Please design the seal between a drone controller's plastic housing and its metal cover. It must hold off IPX6 jets from -20 to 45 °C and survive the cover being opened for service. Quantity: 4,000 a year.

It lies in a groove in the cover, 1.5 wide and 1.1 deep; the housing's flat rim closes the groove, metal to plastic. The groove's middle runs 0.75 outside this outline, in x and y from the rotor axis: (±7, -25.3), (±16, -16.3), (±16, 31.5), corners rounded by 3, with bites of radius 4.4 round the cover's screws at (±18, -16.5) and (±18, 18), blended by 1.5 where they meet the long sides. Where the front two meet the slanting sides, at (±14, -18.3), the outline's corners stay sharp, and the groove's middle turns on a radius of 0.75. Those four M2.5 screws are all that close it, and the rim is plastic, so the seal must not push hard.

With only four small screws and a plastic rim, the seal has to be soft and narrow. Silicone suits the cold and recovers after the cover has been opened. The closed path bends round four screws, so I mould it as one ring; a cut cord would leave a joint to leak.

The section is 1 wide and 1.4 high. Closing the cover squeezes it by 0.3, or 21 %. Rubber keeps its volume, so it needs somewhere to go: 1.4 mm² in a groove of 1.65 mm² fills 85 %. The 0.25 left on each side takes the bulge, and the cover still closes on the rim. The ring follows the groove's middle, so it drops in without stretching.

The model, in CadQuery:

```python
"""Gasket."""

import cadquery as cq

ROOM_PLAN = [(7, -25.3), (16, -16.3), (16, 31.5)]
COVER_SCREWS = [(side * 18, y) for y in (-16.5, 18) for side in (1, -1)]
BOSS_R = 4
GASKET_OFFSET = 0.75
GASKET_W = 1
GASKET_H = 1.4


def both_sides(points):
    """An outline from its right half."""
    return [*points, *[(-x, y) for x, y in reversed(points)]]


def room(grow):
    """The controller's room, which the screw bosses narrow."""
    bosses = cq.Workplane("XY").pushPoints(COVER_SCREWS).circle(BOSS_R + 0.4).extrude(GASKET_H)
    return (
        cq.Workplane("XY")
        .polyline(both_sides(ROOM_PLAN))
        .close()
        .extrude(GASKET_H)
        .edges("|Z")
        .fillet(3)
        .cut(bosses)
        # where the bosses meet the long side walls
        .edges("|Z")
        .filter(lambda e: abs(e.Center().x) > 14.2 and e.Center().y < 25)
        .fillet(1.5)
        .faces(">Z")
        .wires()
        .toPending()
        .offset2D(grow)
        .extrude(-GASKET_H, combine=False)
    )


result = room(GASKET_OFFSET + GASKET_W / 2).cut(room(GASKET_OFFSET - GASKET_W / 2))
```
